Two of these hold a valve's air drive above its bonnet, leaving the stem coupling open to view and to spanners.

- Datum: the bonnet's top face. Each pillar stands 35 mm from the stem's axis.
- The bonnet has M10 × 1.5 threads, 15.5 mm deep.
- Above is a steel ring, 16 mm thick, with 12 mm through holes. Its underside must sit 121 mm above the datum. The ring is not taken off again, and its top is faced afterwards.
- A nut with lugs turns under the ring and sweeps a radius of 24.5 mm about the stem's axis.
- Both pillars together carry 1.5 kN of pull with the valve shut, 3.5 kN if its plug sticks fully open, and 5.5 kN of push if it sticks shut.
- Wet rooms, washed down daily.
- 2,000 a year.

Bright 304 bar of 18 mm suits the washdown and needs turning only at its ends. Its surface stays 1.5 mm clear of the nut's lugs.

The length between shoulders is 121 mm, so the shoulders set the ring's height and take the push: 2.75 kN on each pillar is only 11 MPa in the bar.

At the bottom is an M10 stud, 13 mm long, which ends short of the 15.5 mm thread. A relief 7.6 mm across lets the shoulder sit flat on the bonnet. The worst pull of 1,750 N makes 1,750 / 45 = 39 MPa there.

The ring stays on for good, so the top is a plain spigot for welding, 11.9 mm in the 12 mm hole. It is 15 mm long in a 16 mm ring. The 1 mm left over takes a plug weld that can be faced flush.

CAD program (FreeCAD, mm):

```python
"""Pillar."""

import FreeCAD as App
import Part
from FreeCAD import Vector

BASE_Z = 133
RING_Z = 254
PILLAR_R = 9
PILLAR_L = RING_Z - BASE_Z
STUD_L = 13
SPIGOT_D = 12
RING_H = 16
PILLAR_STUD = [(0, -STUD_L), (4, -STUD_L), (5, 1 - STUD_L), (5, -3), (3.8, -3), (3.8, 0), (PILLAR_R, 0)]
PILLAR_SPIGOT = [(PILLAR_R, PILLAR_L), (SPIGOT_D / 2 - 0.05, PILLAR_L), (SPIGOT_D / 2 - 0.05, PILLAR_L + RING_H - 1), (0, PILLAR_L + RING_H - 1)]

points = [Vector(r, 0, z) for r, z in PILLAR_STUD + PILLAR_SPIGOT]

profile = Part.Face(Part.makePolygon(points + points[:1]))
result = profile.revolve(Vector(0, 0, 0), Vector(0, 0, 1), 360)
Part.show(result)
```
